Between the torso's top shelf and the neck drive of our humanoid there is a gap to bridge. Take the drive's output face as z = 0, on the neck's axis.

The drive rests on your part at z = −31. Below that it has a 41 mm pilot, 4 mm long, and then a 40.6 mm body down to z = −62, where its cables leave. Four M2.5 screws on a 46.5 mm circle come down through it and reach 4 mm into your part. The shelf's top is at z = −67, with four M3 threads on a 60 mm circle. On both circles the screws lie at 45° to straight ahead. The cables pass the shelf through a window on the neck's axis, 44 mm across and 28 mm from front to back; the clamp over their plugs reaches down to z = −67.3, just into that window. The M3 × 16 screws also clamp the 2.2 mm floor of a neck cover, which has its underside at z = −59.2, lies on your part and has a 55 mm hole, and they should enter the shelf by 6 mm. Inside the cover there is room for 78 mm below that floor.

The head weighs about 1 kg and the drive peaks at 8.3 N m. 100 a year.

A short tube with a foot joins the two faces. It is 36 mm high, and its bore is 41 mm all the way, so the drive's body drops inside and its cables leave straight down.

The peak of 8.3 N m causes only about 0.4 MPa of shear in the tube, so threads and neighbours set the sizes. The outside is 54 mm, which passes the cover's hole with 0.5 mm to spare all round. That leaves a 6.5 mm wall, with 1.5 mm of metal between each M2.5 thread and the bore, and 2.5 mm outside it.

The foot is 68 mm across and 7.8 mm thick: the 16 mm screws less 6 in the shelf and 2.2 in the cover. A round 7 mm would leave a gap of 0.8 mm under the cover's floor, and the screws would bend the floor down into it. Four 3.4 mm holes go right through the foot.

All main surfaces are round and share one axis, so it is turned from 6061 bar, then drilled and tapped. A printed post would save a little weight, but M2.5 threads in plastic are poor for a joint that will be serviced.

CAD program (FreeCAD, mm):

```python
"""Neck post."""

import math
import FreeCAD as App
import Part
from FreeCAD import Vector

Z = Vector(0, 0, 1)
NECK_Z = 392
PITCH = 0.45
LEAD_IN = 0.4
SEAT, PILOT, FIXED_CIRCLE, SCREW, COUNT = 31, 41, 46.5, 2.5, 4
SHELF = 6
NECK_SHELF = 319


def rod(d, start, way, length):
    """A cylinder from start along way."""
    return Part.makeCylinder(d / 2, length, start, way)


def turned(profile):
    """A solid of revolution from corners (radius, height)."""
    points = [Vector(u, 0, v) for u, v in profile]
    face = Part.Face(Part.makePolygon(points + points[:1]))
    return face.revolve(Vector(0, 0, 0), Z, 360)


def circle(d, count, depth):
    """The points of a bolt circle, depth behind a station's face."""
    angles = [math.radians(45 + 360 * k / count) for k in range(count)]
    return [Vector(d / 2 * math.cos(a), d / 2 * math.sin(a), -depth) for a in angles]


def seat_taps():
    depth = 2.5 * SCREW + 0.5
    taps = []
    for p in circle(FIXED_CIRCLE, COUNT, SEAT):
        taps.append(rod(SCREW, p, -Z, depth))
        taps.append(rod(SCREW - PITCH, p, -Z, depth + 2 * PITCH))
    return taps


NECK_CIRCLE, NECK_FOOT = 60, NECK_SHELF + SHELF


def neck_post_profile():
    c, foot = LEAD_IN, NECK_FOOT - NECK_Z
    r = PILOT / 2
    return [(r + c, -SEAT), (26.5, -SEAT), (27, -SEAT - 0.5), (27, foot + 7.8), (33.5, foot + 7.8),
            (34, foot + 7.3), (34, foot), (r + c, foot), (r, foot + c), (r, -SEAT - c)]


def neck_post_cuts():
    return seat_taps() + [rod(3.4, p, Z, 8.3) for p in circle(NECK_CIRCLE, 4, NECK_Z - NECK_FOOT)]


def make_neck_post():
    post = turned(neck_post_profile())
    for c in neck_post_cuts():
        post = post.cut(c)
    return post


result = make_neck_post()
Part.show(result)
```
